A cord lifts the wearer's right thigh by a band just above the knee: normally with 122 N, in a stumble with 420 N, upward along the front. Design that band, 200 a year.

Heights are from the knee's axis, and angles from the front toward the outer side. Over trousers, the thigh's radius is 61 at the knee and grows upward with a 6 degree taper. The knee needs the space below 31 mm.

The cord's anchor bolts on in front with four sleeve nuts, 4 across, at ±20 degrees and heights of 65 and 117. A hook tab, 100 long and 38 high, closes the band at a height of 92. The wearer must reach it with the right hand, sitting down. Trousers of different thickness must fit, and the band is worn for hours.

The pull is upward and the thigh widens upward, so a band cut to the 6 degree cone tightens as it is pulled. A straight strip would bear on one edge only.

I use laminated cloth 3 mm thick, die cut flat as an arc and closed round the leg. The seam is at 78 degrees, on the outer side where the right hand falls. It has a gap of 20, and the hook tab closes across it. The gap is there for thinner trousers: it takes up 20 / 2π = 3.2 mm of the leg's radius before the ends meet. With a gap of 2 they would meet at 0.3 mm less, and then the band couldn't be drawn tight and would slip up the thigh. With 25 of the tab's length sewn to one end, 55 still lie on the other.

The lower edge is level at 31. The upper edge follows the load. It rises to 148 in front and toward the outer side, which leaves about 15 mm of cloth above the anchor's upper holes even at the inner one. It stays high past the seam, then falls to about 109 at the back. A lobe on the inner side rises to 135 and adds grip there.

Four holes of 4.2 take the sleeve nuts.

The part in CadQuery (millimetres):

```python
"""Thigh band right."""

import math
import cadquery as cq

KNEE_R = 61
THIGH_TAPER = 6
SLEEVE_NUT_HOLE = 4.2
CLOTH_T = 3
SEAM_GAP = 20  # takes up 3.2 of the leg's radius, for thinner trousers
BAND_GAP = 31
BAND_H = 78
SEAM_AT = 78
THIGH_LOBE = (-105, [(-42, 104), (-36, 120), (-18, 133), (0, 135), (20, 127), (42, 104)])
THIGH_PEAK = (SEAM_AT - 58, [(-58, 104), (-48, 124), (-30, 142), (0, 148), (28, 145), (46, 142), (57.5, 141)])
THIGH_FLANK = (SEAM_AT + 40, [(-39.5, 141), (-24, 141), (-8, 140), (8, 136), (24, 124), (40, 104)])
POD_H = 84
POD_SCREWS = [(turn, h) for turn in (-20, 20) for h in (POD_H - 19, POD_H + 33)]


def polar(r, degrees):
    return (r * math.cos(math.radians(degrees)), r * math.sin(math.radians(degrees)))


def thigh_r(h):
    """The leg's radius under the thigh band, h above the knee."""
    return KNEE_R + h * math.tan(math.radians(THIGH_TAPER))


def about_z(body, degrees):
    return body.rotate((0, 0, 0), (0, 0, 1), degrees)


def on_thigh(body, turn, h):
    """Moves a body from the y axis to a place on the thigh, y out of the leg."""
    leaning = body.rotate((0, 0, 0), (1, 0, 0), -THIGH_TAPER)
    return about_z(leaning.translate((0, thigh_r(h), h)), -turn)


def fan(turn, edge, base, lean=0, reach=(25, 150)):
    """A wedge from the z axis outward, bounded by a curved edge of (degrees, height) and the height base: it cuts rolled cloth square to its face."""
    wires = []
    for d in reach:
        points = []
        for a, h in edge:
            drop = (d / math.cos(math.radians(a)) - thigh_r(h)) * math.tan(math.radians(lean))
            points.append((d * math.tan(math.radians(a)), h - drop))
        wires.append(
            cq.Workplane("XZ", origin=(0, d, 0))
            .spline(points, parameters=list(range(len(points))))
            .lineTo(points[-1][0], base)
            .lineTo(points[0][0], base)
            .close()
            .val()
        )
    return about_z(cq.Workplane(obj=cq.Solid.makeLoft(wires, True)), -turn)


def thigh_sleeve(h0, h1, out0=0.0, out1=CLOTH_T):
    """A conical sleeve round the thigh, from out0 to out1 off the leg."""
    dr, dz = polar(1, -THIGH_TAPER)
    points = [(thigh_r(h) + out * dr, h + out * dz) for h, out in ((h0, out0), (h0, out1), (h1, out1), (h1, out0))]
    sleeve = cq.Workplane("XZ").polyline(points).close().revolve(360, (0, 0, 0), (0, 1, 0))
    return about_z(sleeve, 90 - SEAM_AT)


def slit(turn):
    return about_z(cq.Workplane("XY").box(SEAM_GAP, 120, 200, centered=(True, False, False)), -turn)


def make_thigh_band_right():
    top = BAND_GAP + BAND_H
    band = thigh_sleeve(BAND_GAP, top + 50).cut(slit(SEAM_AT))

    # The upper edge rises over the front and the outer side, and in a lobe on the inner side
    above = thigh_sleeve(top, top + 60, -4, CLOTH_T + 4)
    for turn, edge in (THIGH_LOBE, THIGH_PEAK, THIGH_FLANK):
        above = above.cut(fan(turn, edge, 60, THIGH_TAPER))
    band = band.cut(above)

    hole = cq.Workplane("XZ", origin=(0, CLOTH_T + 2, 0)).circle(SLEEVE_NUT_HOLE / 2).extrude(8)
    for turn, h in POD_SCREWS:
        band = band.cut(on_thigh(hole, turn, h))
    return band


result = make_thigh_band_right()
```
